A robot pedestal has a square column, 203 mm across and 410 mm high, between a floor plate 900 mm square and a top plate 396 mm square. Design the rib that stands on the middle of each column side and joins all three. Measured from the column's axis, the floor anchors lie at 380 mm in both directions.

The pedestal tips with up to 5.5 kN m, and the rib should carry that out toward the anchors so that the floor plate isn't left to bend alone. It must stay within both plates' edges. There are four to a pedestal, 2,400 a year, all welded in.

Without ribs the floor plate would span about 400 mm from the column's corner to an anchor. A foot 325 mm long ends 427 mm from the axis, and the line between two neighbouring feet passes 236 mm from the anchor. That shorter span is the reason for the part.

The two anchors on one side pull with 5.5 / 0.76 = 7.2 kN at 278 mm from the column's face, a moment of 2.0 kN m. The rib is 410 mm deep there and 12.7 mm thick, so it sees about 6 MPa.

The load falls toward the toe, so the outer edge slopes from 84 mm wide at the top to a blunt toe 12 mm high, which gives the weld an end to go round. The top ends 12 mm inside the top plate's edge.

It's a flat laser-cut blank in S235. Both inner corners are square, so the column's own welds to the floor plate and the top plate have to stop on either side of the rib.

CAD program (build123d, mm):

```python
"""Gusset, drawn flat: the origin is its lower inner corner, on the column's face 101.6 mm from the column's axis; x runs outward and y up."""

import math
from build123d import *

PEDESTAL_H = 450


def outline(*corners):
    """A face through corners (u, v) or (u, v, radius)."""
    points, ends = [Vector(c[0], c[1]) for c in corners], []
    for k, c in enumerate(corners):
        here = points[k]
        a, b = (points[k - 1] - here).normalized(), (points[(k + 1) % len(points)] - here).normalized()
        radius, half = c[2] if len(c) > 2 else 0, math.acos(a.dot(b)) / 2
        ends.append((here + a * (radius / math.tan(half)), here + (a + b).normalized() * (radius / math.sin(half) - radius), here + b * (radius / math.tan(half))))
    return closed(ends)


def closed(arcs):
    """A face from arcs (start, middle, end) and the straight lines between them."""
    edges = []
    for (start, middle, end), after in zip(arcs, arcs[1:] + arcs[:1]):
        if (start - end).length > 1e-6:
            edges.append(Edge.make_three_point_arc(start, middle, end))
        if (after[0] - end).length > 1e-6:
            edges.append(Edge.make_line(end, after[0]))
    return Face(Wire(edges))


FLOOR_T = 15.88
TOP_T = 24
COLUMN_H = PEDESTAL_H - TOP_T - FLOOR_T
GUSSET_T, GUSSET_TOP, GUSSET_FOOT, GUSSET_TOE = 12.7, 84, 325, 12


def gusset_flat():
    return outline((0, 0), (GUSSET_FOOT, 0), (GUSSET_FOOT, GUSSET_TOE), (GUSSET_TOP, COLUMN_H), (0, COLUMN_H))


with BuildPart() as gusset:
    extrude(gusset_flat(), amount=GUSSET_T)

result = gusset.part
```
